A water tank stands on a steel shelf inside a street sweeper. The shelf's sides are turned up, but its front edge is open, and a leak would run forward and drip down beside the batteries. We need a barrier across it.

The shelf is 3 mm thick. Its upturned sides stand 25 mm above its upper face and 676 mm apart inside, and the bends at their feet have a 3 mm inside radius. The barrier stands upright on the shelf, 23.5 mm ahead of the tank.

For cleaning, the tank is slid out forward over the barrier. With its cap off, it can be lifted by 40 mm at most. The only load is water, and now and then the tank's bottom edge. 100 a year.

This can be a plain strip: 2 mm S235, laser-cut, welded upright to the shelf and coated with it. There is hardly any load, and 2 mm is thick enough to weld to a 3 mm shelf.

The height is a compromise. Higher would hold more water, but the tank has only 40 mm of lift. At 25 mm it ends level with the shelf's sides and leaves 15 mm to swing the tank over.

It is 670 mm long, 3 mm short of the side at each end. The bends have a 3 mm radius there, and a strip cut to the full width would ride up on them. The weld fills those gaps and makes the corner tight.

It needs no holes and no bends, and it has no wrong way round.

The part in build123d (millimetres):

```python
"""Shelf lip, drawn lying flat: x runs across the shelf, y up from its upper face, and z forward, away from the tank."""

from build123d import *

SHEET_T = 3
PANEL_T = 2
SHELF_HALF = 341


def outline(points):
    """A polygon; a third number rounds that corner."""
    area = sum(a[0] * b[1] - b[0] * a[1] for a, b in zip(points, [*points[1:], points[0]]))
    with BuildSketch() as sketch:
        Polygon(*[p[:2] for p in (points if area > 0 else points[::-1])], align=None)
        for p in points:
            if len(p) > 2 and p[2]:
                fillet(sketch.vertices().sort_by_distance((*p[:2], 0))[0], p[2])
    return sketch.sketch


def frame(x0, x1, y0, y1, r=0):
    return [(x0, y0, r), (x1, y0, r), (x1, y1, r), (x0, y1, r)]


def plate(points, t, holes=(), windows=()):
    """A flat plate on z = 0, with round holes (x, y, d) and windows."""
    with BuildPart() as part:
        with BuildSketch():
            add(outline(points))
            for window in windows:
                add(outline(window), mode=Mode.SUBTRACT)
            for x, y, d in holes:
                with Locations((x, y)):
                    Circle(d / 2, mode=Mode.SUBTRACT)
        extrude(amount=t)
    return part.part


end = SHELF_HALF - 2 * SHEET_T

result = plate(frame(-end, end, 0, 25), PANEL_T)
```
